The rear of a robot's base is closed by a flat steel cover that carries the power, signal and air connections. Dust must stay out of the box behind it, also after the cover has been taken off for service and put back.

All sizes are from the middle of the cover.
- Cover: 144 mm wide, 162 mm high, corner radius 8 mm, 3 mm thick.
- Base: a milled iron face with a window 120 × 138 mm, corner radius 10 mm, in the same middle.
- Screws: four M4, 65 mm to each side, 71 mm below and 73 mm above the middle.
- The seal must not show round the cover or reach into the window.
- No motion and no pressure difference; dry indoor air.
- 1,500 a year.

With no pressure to hold, the seal only has to fill small unevenness under a cover that four corner screws pull down. Soft closed-cell foam does that at low force, where solid rubber would bow a 3 mm plate between screws 144 mm apart. I take 1.5 mm sheet and count on 1 mm when squeezed, a third less.

The frame's outer edge lies 0.3 mm inside the cover's, so nothing shows, and its inner edge follows the window. That leaves a band 11.7 mm wide. The screws pass through 4.5 mm holes with at least 4.4 mm of foam outside them, and they also hold the gasket in place.

It is a flat shape with one outline and five openings, so a steel-rule die cuts it in one stroke.

CAD program (CadQuery, mm):

```python
"""Connector gasket. y points up; the origin lies 95 mm below the middle of the cover."""

import cadquery as cq

CLEARANCE = {3: 3.4, 4: 4.5, 5: 5.5, 6: 6.6, 8: 9}
GASKET_SHEET = 1.5


def grid(us, vs):
    return [(u, v) for u in us for v in vs]


def oblong(u0, u1, v0, v1, r):
    """A sheet-thick plate between the given sides, with corners of radius r."""
    return (
        cq.Workplane("XY", origin=((u0 + u1) / 2, (v0 + v1) / 2, 0))
        .rect(u1 - u0, v1 - v0)
        .extrude(GASKET_SHEET)
        .edges("|Z")
        .fillet(r)
    )


REAR_SCREWS = grid((-65, 65), (24, 168))

cover = oblong(-72 + 0.3, 72 - 0.3, 14 + 0.3, 176 - 0.3, 8 - 0.3)
window = oblong(-60, 60, 26, 164, 10)
screws = cq.Workplane("XY").pushPoints(REAR_SCREWS).circle(CLEARANCE[4] / 2).extrude(GASKET_SHEET)

result = cover.cut(window).cut(screws)
```
